- Passes a spring's force to the rim of a pipette's sliding nose, and keeps the spring in when the nose is taken out. Heights are from that rim at rest.
- Nose rim: Ø9 to Ø10.3. It moves up 2 mm and must then stop solidly.
- Housing: a socket, Ø11.1 below and Ø10.6 above a window that crosses it, 11.3 wide and open at both sides, floor at -1, roof at 3.5. The seat is put in through it. A Ø14.2 tube closes round it afterwards.
- Spring above: Ø10, 0.8 wire, 19.5 free, 1.3 N/mm, upper end at 13.5. It should hold the nose with about 10 N.
- A Ø8.4 part of the nose stands up through the middle.
- In a fumble the rim pushes up with 66 N; the spring takes 12 N of it.
- Steam at 121 °C; 20,000 a year.

One flat plate does all three jobs, because it is longer than the socket is wide. Its ends reach into the window, 6.45 mm from the axis. With the nose out they drop 1 mm onto the window's floor and hold the spring. With the nose pushed in they meet the roof.

The thickness follows from that stop: 3.5 mm to the roof less 2 mm of travel leaves 1.5 mm. The spring is then 12 mm long and gives about 10 N.

The hole, Ø9.1 narrowing to Ø8.7, clears the part in the middle. With the sides cut to 11 mm for the window, only about 1.05 mm is left beside the hole. That is enough, because the Ø10.6 wall above the window overlaps the plate all round, by about 0.2 mm even there. In a fumble 54 N passes from rim to roof in shear: 54 / (π x 10.6 x 1.5) = 1.1 MPa. PPS with 40% glass keeps the plate's thickness, and so the travel, in steam. It moulds in a plain two-part tool.

CAD program (OpenSCAD, mm):

```openscad
// Spring seat.

$fn = 96;

GATE_FLAT = 0.4;
COUPLING_D = 14;
SEAT_W = 11;
SEAT_T = 1.5;
BARREL_BORE_R = 4.5;

r = COUPLING_D / 2 - 0.15;

module seat() {
    intersection() {
        rotate_extrude()
            polygon([
                [BARREL_BORE_R + 0.05, 0],
                [r, 0],
                [r - 0.1, SEAT_T],
                [BARREL_BORE_R - 0.15, SEAT_T]
            ]);
        cube([2 * (r - GATE_FLAT), SEAT_W, 10], center = true);
    }
}

seat();
```
